Each of a robot's two arms has a round white cap over its end screw, and we want a grey ring to frame it. That makes 2,000 rings a year.

The datum is the flat floor of a round seat in the arm's shell. The seat is 84 mm across at its floor and 3.5 mm deep, and its wall opens upward by 1 degree a side. A groove, 2.4 mm wide and 0.6 deep, runs round its floor at 39 mm radius. The cap is 70 mm across, concentric, and held by pegs on a 50 mm circle. The underside of its rim, from 33 to 35 mm radius, stops 1.2 mm above the floor. The cap comes off for service and the ring should then lift out. Residents will pick at it with their nails. It carries no load.

The cap's rim stops 1.2 mm above the seat, and that gap is enough to hold the ring. A flat lip, 1.2 mm thick, reaches inward to 32 mm radius and is trapped under the cap. No screw, clip or adhesive is needed, and the ring comes free once the cap is off.

The outside is 83.7 mm across at the floor, 0.15 mm clear of the seat all round. The draft of both walls widens the gap to 0.3 mm at the top, where a nail still finds little to catch. From 3.3 mm high near the edge, just under the shell's surface, the face slopes down to 1.6 mm beside the cap.

It is moulded in grey ABS, so the colour goes right through and cannot be picked off. A gate never shows on the underside or on the lip's inner edge. The lip is only 1.2 mm thick and would freeze before the thick rim is packed. So I put the gate on the underside at 39 mm radius, where the ring is 2.7 mm thick and the seat's groove takes the stub however the ring is turned.

The model, in FreeCAD:

```python
"""Flipper ring."""

import FreeCAD as App
import Part
from FreeCAD import Vector

FLIPPER_RING_D = 84
FLIPPER_CAP_D = 70


def spun(*points):
    """A solid of revolution about z through corners (r, z)."""
    corners = [Vector(r, 0, z) for r, z in points]
    face = Part.Face(Part.makePolygon(corners + corners[:1]))
    return face.revolve(Vector(0, 0, 0), Vector(0, 0, 1), 360)


outer, inner = FLIPPER_RING_D / 2 - 0.15, FLIPPER_CAP_D / 2 + 0.15
ring = spun((inner - 3, 0), (outer, 0), (outer - 0.1, 3.3), (outer - 1, 3.3), (inner, 1.6), (inner, 1.2), (inner - 3, 1.2))

result = ring
Part.show(result)
```
